This hollow shaft carries everything that spins in a robot's shoulder drive, at up to 3,030 rpm and 0.75 Nm. A wire tube, 10.5 mm across, passes through it. Neighbours along the axis, in mm from the drive's output face:

| Neighbour | Bore | From – to |
|---|---|---|
| Lip seal | 14 | -2 – 1 |
| Wave generator, pressed | 14 | 1.5 – 9.5 |
| Lip seal | 15 | 25 – 28 |
| Ball bearing | 15 | 29.5 – 34.5 |
| Rotor, bonded | 17 | 39.5 – 59.5 |
| Ball bearing | 15 | 65.5 – 70.5 |
| Brake discs | 15.1 or 15.2 | 70.5 – 76.05 |
| Nut M15 x 0.5 | | 76.05 – 78.05 |
| Magnet ring, bonded | 13.5 | 78.2 – 80.7 |

The nut clamps the brake with 200 N. The seals, wave generator and first bearing go on from the output end, the rest from the other. Grease lies between the seals. 6,000 a year.

The wire tube and the 15 mm bearings leave little wall, and lip seals need a hard track. That points to 42CrMo4, turned, with the seal tracks induction-hardened and ground.

The bore is 11.5 mm, 0.5 mm clear of the wire tube all round. The thinnest wall, under the magnet ring, is 1 mm. At the 13.95 mm nose, 0.75 Nm would give 750 × 6.98 / 2,001 = 2.6 MPa, so strength doesn't decide.

The order of assembly does. Each pressed piece must reach its seat without scraping a seal track or the thread. The tracks are therefore 13.95 and 14.95 mm, while the wave generator's seat is 14.03 mm and the bearing seats are 15.01 mm. The thread's crests are 14.95 mm, so the rear bearing slips over them too.

A 19 mm collar from 35.5 to 39.5 mm sets the rotor's place. The rotor's seat is 16.96 mm, which leaves a thin gap for adhesive.

The part in CadQuery (millimetres):

```python
"""Size 2 motor shaft."""

import cadquery as cq

PLAY = 0.04
PRESS = 0.03
LEAD = 0.5
BULKHEAD = 6
BEARING_D = 15
BEARING_W = 5
SHAFT_NOSE, SHAFT_BORE, SEAL_TRACK, ROTOR_SEAT, SHAFT_COLLAR, MAGNET_SEAT = 14, 11.5, 14.95, 17, 19, 13.5
NOSE_TRACK, THREAD_CREST = 13.95, 14.95  # within 14 h11 for the flange seal, and M15 x 0.5 6g for the brake nut
SEAL_W = 3
SPLINE_Z = 1
CARRIER_T = 3
CARRIER_SPIGOT = 2
PRELOAD_T = 1
STAR_Z = 2.5
STAR_T = 1.5
WASHER_T = 0.8
CODE_RING_Z = 7.7
CODE_RING_H = 2.5
DISC_Z = STAR_Z + STAR_T + WASHER_T


class Size:
    """One joint size. z runs from the output seam toward the lid, and the side port points along +x."""

    def __init__(self, spline_t, seat_z, stack, winding):
        self.spline_top = SPLINE_Z + spline_t
        self.floor_z = seat_z + BULKHEAD
        self.front_z = self.floor_z + PRELOAD_T
        self.stack_z = self.floor_z + 1 + winding
        self.deck_z = self.stack_z + stack + winding + 1 + CARRIER_SPIGOT
        self.carrier_top = self.deck_z + CARRIER_T
        self.magnet_z = self.carrier_top + CODE_RING_Z


SIZE2 = Size(spline_t=6.5, seat_z=27.5, stack=20, winding=5)


def shaft_outline(s):
    """Wave generator and bearings slip over the seals' tracks and the thread, and are tight on their own seats only."""
    start, end = SPLINE_Z - SEAL_W + 0.5, s.magnet_z + CODE_RING_H
    nose_r, track_r, seat_r = (SHAFT_NOSE + PRESS) / 2, SEAL_TRACK / 2, BEARING_D / 2 + 0.005
    rotor_r, magnet_r = (ROTOR_SEAT - PLAY) / 2, (MAGNET_SEAT - PLAY) / 2
    tip_r, crest_r = NOSE_TRACK / 2, THREAD_CREST / 2
    front, rear, run_out = s.front_z - BEARING_W, s.carrier_top - BEARING_W, s.carrier_top + DISC_Z
    outside = [(tip_r - 0.3, start), (tip_r, start + LEAD), (tip_r, SPLINE_Z), (nose_r, SPLINE_Z + LEAD),
               (nose_r, s.spline_top + 2), (track_r - 0.2, s.spline_top + 2),
               (track_r, s.spline_top + 3), (track_r, front - LEAD), (seat_r, front), (seat_r, s.front_z), (rotor_r, s.front_z),
               (rotor_r, s.front_z + 1), (SHAFT_COLLAR / 2, s.front_z + 1), (SHAFT_COLLAR / 2, s.stack_z), (rotor_r, s.stack_z),
               (rotor_r, rear - LEAD), (rotor_r - 0.2, rear), (seat_r, rear), (seat_r, run_out - LEAD),
               (crest_r, run_out), (crest_r, s.magnet_z - 0.3), (crest_r - 0.3, s.magnet_z),
               (magnet_r, s.magnet_z), (magnet_r, end - 0.3), (magnet_r - 0.3, end)]
    return outside + [(SHAFT_BORE / 2, end), (SHAFT_BORE / 2, start)]


def make_motor_shaft(s):
    return cq.Workplane("XZ").polyline(shaft_outline(s)).close().revolve(360, (0, 0), (0, 1))


result = make_motor_shaft(SIZE2)
```
